A therapist frees a sliding carriage by treading on a painted steel pedal, often in wet or smooth soles, and this part gives the foot its grip. The pedal is 225 mm long. Measured from the outer face of the lip that is bent up along its inner edge, its flat top runs from 6.5 to 72 mm, and its two free corners are rounded to 10 mm. It lies level at rest and tilts by 18° when trodden, with its free edge going down to the floor. Someone of 195 kg may stand on it with full weight, 1.9 kN. It is used indoors, mopped and wiped with disinfectant. Each machine has two such pedals, so 600 pieces are needed a year.

The plate is flat, so this is fine-ribbed rubber sheet, 3 mm thick over the ribs, die cut and glued down by its smooth back. On the trodden pedal's slope of 18° the foot needs a friction of tan 18° = 0.32, and smooth rubber under a wet, smooth sole can fall below that. So the ribs run along the pedal's length, across the slope: their edges hold the sole, and the water under it escapes into the grooves. These are 1.5 mm wide and 1 mm deep, at a pitch of 3 mm. One shoe covers about 100 × 62 mm of the pad, so the full 1.9 kN is 0.31 MPa, or 0.6 MPa on the ribs, which make up half the area; thin rubber bears that easily.

The outline follows the plate. It stays 2 mm inside both ends and the free edge, so a shoe that slides off the pedal meets steel first and doesn't peel the rubber. The corners have an 8 mm radius, which keeps that 2 mm margin even round the pedal's 10 mm corners. On the lip's side the pad starts at 8 mm, 1.5 mm clear of the bend, so that it lies flat over its whole area. All four corners are alike, so with its ribs up it can't be glued on the wrong way round.

The model, in build123d:

```python
"""Head pedal tread."""

from build123d import *

PEDAL_L = 225
HEAD_PEDAL_W = 72
SHEET_T = 3  # over the ribs
RIB_PITCH, GROOVE_W, GROOVE_DEPTH = 3, 1.5, 1


def outline(points, radius=0):
    """A flat polygon with rounded corners."""
    with BuildSketch() as sketch:
        clockwise = sum(a[0] * b[1] - a[1] * b[0] for a, b in zip(points, [*points[1:], points[0]])) < 0
        Polygon(*(points[::-1] if clockwise else points), align=None)
        if radius:
            fillet(sketch.vertices(), radius)
    return sketch.sketch


def oblong(x, y, radius=0):
    return outline([(x[0], y[0]), (x[1], y[0]), (x[1], y[1]), (x[0], y[1])], radius)


width = HEAD_PEDAL_W

with BuildPart() as tread:
    extrude(oblong((2 - PEDAL_L / 2, PEDAL_L / 2 - 2), (8, width - 2), 8), SHEET_T)
    with Locations(*[(0, 10.5 + k * RIB_PITCH, SHEET_T) for k in range(20)]):  # grooves along the pedal, across its slope
        Box(PEDAL_L, GROOVE_W, GROOVE_DEPTH, align=(Align.CENTER, Align.CENTER, Align.MAX), mode=Mode.SUBTRACT)

result = tread.part
```
